- Job: the base of a quadcopter's body. Arms, landing gear, battery posts and power board all fasten to it.
- Datum: centre of the plate, x towards the legs.
- Four arms leave on the diagonals. Each rests on two supports, 76 and 90.5 mm out, 31 mm wide. Each support has M3 bolts 12 mm either side of the arm's line, an M2.5 screw on it, and 2.5 mm pegs, 1.5 mm long, 4.6 mm either side.
- Two legs at x = ±48.5 mm: M2.5 screws on a 26 mm square, with leads passing at the centre.
- Board: M2.5 screws on a 45 mm square. Battery posts: M3 at 72 x 77 mm.
- Straps up to 50 mm wide pass through on two sides.
- Cable ties hold the speed controllers' leads along all four edges.
- A sliding sleeve on each arm needs the space beyond 99 mm.
- Load: up to 12 N m from one leg, sideways.
- Outdoors; low mass matters; 500 a year.

The leg's moment decides this plate. It bends the sheet locally round four screws, so thickness counts most: 2 mm has 0.56 of the bending stress of 1.5 mm. I choose carbon/epoxy sheet, with 500 MPa in bending, for its strength at low mass.

All features go straight through, so the plate is routed from one side. The outline is a 143 mm square with a 31 mm tab on each diagonal, as wide as the arm supports. The tabs end 99 mm out, where the sleeve's space begins. Radii of 16 mm lead the load from tab to body.

Peg holes are 2.7 mm, 0.2 mm over the pegs, so each support drops into place; the pegs end inside the 2 mm sheet. Each leg has a 14 mm hole for leads. On two sides, a 52 x 9.5 mm window and a 52 x 2.6 mm slot take the straps.

The part in CadQuery (millimetres):

```python
"""Bottom plate."""

import math
import cadquery as cq

BOTTOM_SHEET = 2
M25_HOLE = 2.8
M3_HOLE = 3.2
PLATE = 143
TAB_R, TAB_W, TAB_CORNER, TAB_BLEND = 99, 31, 2.5, 16
CLAMP_RS, BOLT_Y = (76, 90.5), 12
TAB_SLOT = (15, 6)
WINDOW_AT, WINDOW, WINDOW_CORNER = 48, (52, 9.5), 1
STRAP_SLOT_AT, STRAP_SLOT = 61, (52, 2.6)
TIE_SLOT_AT, TIE_SLOT_PITCH, TIE_SLOT = 69, 52, (9, 1.7)
CORNER_HOLE_PITCH = 97.5
LEG_HOLE = 14
PEG_D = 2.5
SADDLE_PEG_Y, PEG_PLAY = 4.6, 0.2
LEG_X = 48.5
LEG_SCREWS = 26
POSTS = (72, 77)
BOARD_HOLES = 45


def corners(x, y):
    return [(i * x / 2, j * y / 2) for i, j in ((1, 1), (-1, 1), (-1, -1), (1, -1))]


def on_tabs(points):
    """Points given as (along, across) a tab, repeated on the four diagonals."""
    turns = [math.radians(a) for a in (45, 135, 225, 315)]
    return [
        (x * math.cos(a) - y * math.sin(a), x * math.sin(a) + y * math.cos(a))
        for a in turns
        for x, y in points
    ]


def centre_plate():
    """The outline, clamp holes, tab slots and cable tie slots."""
    def diagonal_bar(width, angle):
        bar = cq.Workplane("XY").rect(2 * TAB_R, width).extrude(BOTTOM_SHEET)
        return bar.rotate((0, 0, 0), (0, 0, 1), angle)

    def radius(edge):
        return math.hypot(edge.Center().x, edge.Center().y)

    body = (
        cq.Workplane("XY")
        .rect(PLATE, PLATE)
        .extrude(BOTTOM_SHEET)
        .intersect(diagonal_bar(2 * TAB_R, 45))
        .union(diagonal_bar(TAB_W, 45))
        .union(diagonal_bar(TAB_W, -45))
    )
    body = body.edges("|Z").filter(lambda e: radius(e) < TAB_R).fillet(TAB_BLEND)
    body = body.edges("|Z").filter(lambda e: radius(e) > TAB_R).fillet(TAB_CORNER)
    return (
        body.faces(">Z")
        .workplane(origin=(0, 0, 0))
        .pushPoints(on_tabs([(r, side * BOLT_Y) for r in CLAMP_RS for side in (1, -1)]))
        .hole(M3_HOLE)
        .polarArray(sum(CLAMP_RS) / 2, 45, 360, 4)
        .slot2D(*TAB_SLOT, 90)
        .cutThruAll()
        .rarray(2 * TIE_SLOT_AT, TIE_SLOT_PITCH, 2, 2)
        .slot2D(*TIE_SLOT, 90)
        .cutThruAll()
        .rarray(TIE_SLOT_PITCH, 2 * TIE_SLOT_AT, 2, 2)
        .slot2D(*TIE_SLOT)
        .cutThruAll()
    )


def windows(at, size):
    """A pair of rounded strap openings, one on each side of the centre."""
    return (
        cq.Workplane("XY")
        .pushPoints([(0, at), (0, -at)])
        .rect(*size)
        .extrude(BOTTOM_SHEET)
        .edges("|Z")
        .fillet(WINDOW_CORNER)
    )


plate = (
    centre_plate()
    .cut(windows(WINDOW_AT, WINDOW))
    .cut(windows(STRAP_SLOT_AT, STRAP_SLOT))
)

result = (
    plate.faces(">Z")
    .workplane(origin=(0, 0, 0))
    # under each arm support
    .pushPoints(on_tabs([(r, 0) for r in CLAMP_RS]))
    .hole(M25_HOLE)
    .pushPoints(on_tabs([(r, side * SADDLE_PEG_Y) for r in CLAMP_RS for side in (1, -1)]))
    .hole(PEG_D + PEG_PLAY)
    .pushPoints(corners(CORNER_HOLE_PITCH, CORNER_HOLE_PITCH) + corners(*POSTS))
    .hole(M3_HOLE)
    .pushPoints([(LEG_X, 0), (-LEG_X, 0)])
    .hole(LEG_HOLE)
    .pushPoints([(leg + x, y) for leg in (LEG_X, -LEG_X) for x, y in corners(LEG_SCREWS, LEG_SCREWS)])
    .hole(M25_HOLE)
    .pushPoints(corners(BOARD_HOLES, BOARD_HOLES))
    .hole(M25_HOLE)
)
```
